- In a field robot, a sideways link from each rolling axle must push a lengthwise rod that joins front and rear. This part turns one motion into the other. The rear one is mounted half a turn round from the front one, and the rod lies on the same side of the robot at both.
- Datum: the pivot axis, at the top of the sill below.
- Pivot: a plain flanged bush, 12 × 14 mm, 9 long, with a 20 × 1 flange that runs on the sill. The journal's head is 10 mm above the sill.
- Link ball: 30 mm from the axis, top face 0.45 mm below the sill. At full travel the link tilts 11°.
- Rod ball: 25 mm from the axis, at right angles to the link's arm, underside 11 mm above the sill.
- Both balls: M5 bore, 8 mm high.
- Room across the pivot: 70 mm.
- 460 N in the link, ±25° of swing, dust. Two a year.

Turning the part round would put the rod on the wrong arm, so I give it two equal side arms. One T-shaped crank then fits both ends. It is 8.5 mm thick and 62 mm over the arms. With the bosses on both faces it is 11.5 mm high, so it is milled from 15 mm plate of 6061-T6.

The bush's seat is 13.98 mm for a press fit, with at least 4.4 mm of wall. Rocker and flange together are 9.5 mm, which leaves 0.5 mm under the journal's head.

The balls need room to tilt, so each M5 thread ends in a 7.6 mm boss, 1.5 mm high: under the stem for the link, on top of the arms for the rod. The stem is also relieved by 0.5 mm underneath, so the link's shank stays clear at full tilt.

460 N bends the stem with 8.3 N m near the hub. On 8.5 × 13.7 mm that is about 30 MPa. Seat and threads are cut in the same set-up, which keeps the arm lengths equal at both ends.

The model, in CadQuery:

```python
"""Balance rocker. A bell crank: the link to the axle hangs under its stem, and the balance rod lies on either side arm.

The pivot axis is z. z = 0 is the crank's underside, which the bush's flange holds 1 mm above the sill.
"""

import cadquery as cq

LEAD_IN = 0.4
PRESS = 0.02  # what a seat is smaller than the seal, bush or pin in it
BALL_BOSS = (7.6, 1.5)  # lets a ball end swing and tilt
ROCKER_T = 8.5
ROCKER_ARM = 30
ROCKER_SIDE = 25
ROCKER_BUSH = (12, 14, 9, 20, 1)
STEM_RELIEF, STEM_STEP_Y = 0.5, -20  # room under the rocker's stem for the link's shank at full roll

stem, sides, (boss, rise) = [(0, -ROCKER_ARM)], [(-ROCKER_SIDE, 0), (ROCKER_SIDE, 0)], BALL_BOSS

half = [(6, -ROCKER_ARM - 6), (7, -7), (ROCKER_SIDE + 6, -6), (ROCKER_SIDE + 6, 6)]
outline = half + [(0, 12)] + [(-x, y) for x, y in reversed(half)]

rocker = (
    cq.Workplane("XY")
    .polyline(outline)
    .close()
    .extrude(ROCKER_T)
    .edges("|Z and >Y")
    .fillet(30)
    .edges(cq.selectors.BoxSelector((-8, -8, 0.1), (8, -6, ROCKER_T - 0.1)))
    .fillet(8)
    .edges("|Z and (>X or <X or <Y)")
    .fillet(5)
)

# Relief under the stem
rocker = rocker.cut(
    cq.Workplane("XY", origin=(0, -2 * ROCKER_ARM, 0)).box(
        2 * ROCKER_SIDE, STEM_STEP_Y + 2 * ROCKER_ARM, STEM_RELIEF, centered=(True, False, False)
    )
)

# Ball bosses
rocker = rocker.union(
    cq.Workplane("XY", origin=(0, 0, STEM_RELIEF)).pushPoints(stem).circle(boss / 2).extrude(-rise - STEM_RELIEF)
).union(
    cq.Workplane("XY", origin=(0, 0, ROCKER_T)).pushPoints(sides).circle(boss / 2).extrude(rise)
)

# Bush seat, with a lead-in at the mouth
rocker = (
    rocker.cut(cq.Workplane("XY").circle((ROCKER_BUSH[1] - PRESS) / 2).extrude(ROCKER_T))
    .edges(cq.selectors.NearestToPointSelector((0, 0, 0)))
    .chamfer(LEAD_IN)
)

# Pin holes
rocker = rocker.cut(
    cq.Workplane("XY", origin=(0, 0, -rise)).pushPoints(stem + sides).circle(5 / 2).extrude(ROCKER_T + 2 * rise)
)

result = rocker
```
